A camera's back has a red window over the film's paper numbers, and this piece covers the window's 11.5 mm hole from inside whenever nobody is reading them. It is carried by a knob's stem 23.5 mm from the window's centre, which turns 36 degrees between shut and fully open; the stem ends in a 2.1 mm square above a 3.1 mm round shoulder, and a spring washer 7 mm across presses on the piece round that shoulder with 9 N. From the shoulder there is 1.18 mm to the film's pressure plate, and the stem's riveted head takes 0.6 mm of it. We need 20,000 a year, dull enough not to throw light about.

The riveted head leaves 0.58 mm for the blade and its clearance, so I use 0.3 mm sheet, which keeps 0.28 mm free. DC01 steel, blanked and blackened, is stiff enough and dull.

The cover is a disc of 15 mm, which laps the 11.5 mm hole by 1.75 mm all round. Turned 36 degrees, its centre moves 2 × 23.5 × sin 18° = 14.5 mm, so its edge stands 7.0 mm from the window's centre and clears the hole by 1.3 mm. A disc above 17.5 mm would still cut into the view.

The arm is 8 mm wide with a round end, so the 7 mm washer bears on metal all round. A square hole of 2.15 mm turns the blade with the stem without relying on the rivet's grip.

The part in CadQuery (millimetres):

```python
"""Blind."""

import cadquery as cq

LEAF = 0.3
WINDOW_X = -3.9
RING_X = 19.6

window = WINDOW_X - RING_X

# A round-ended bar with a disc at its far end
bar = cq.Workplane("XY").moveTo(window / 2, 0).slot2D(abs(window) + 8, 8).extrude(-LEAF)
disc = cq.Workplane("XY").moveTo(window, 0).circle(15 / 2).extrude(-LEAF)
square = cq.Workplane("XY").rect(2.15, 2.15).extrude(-LEAF)

result = bar.union(disc).cut(square)
```
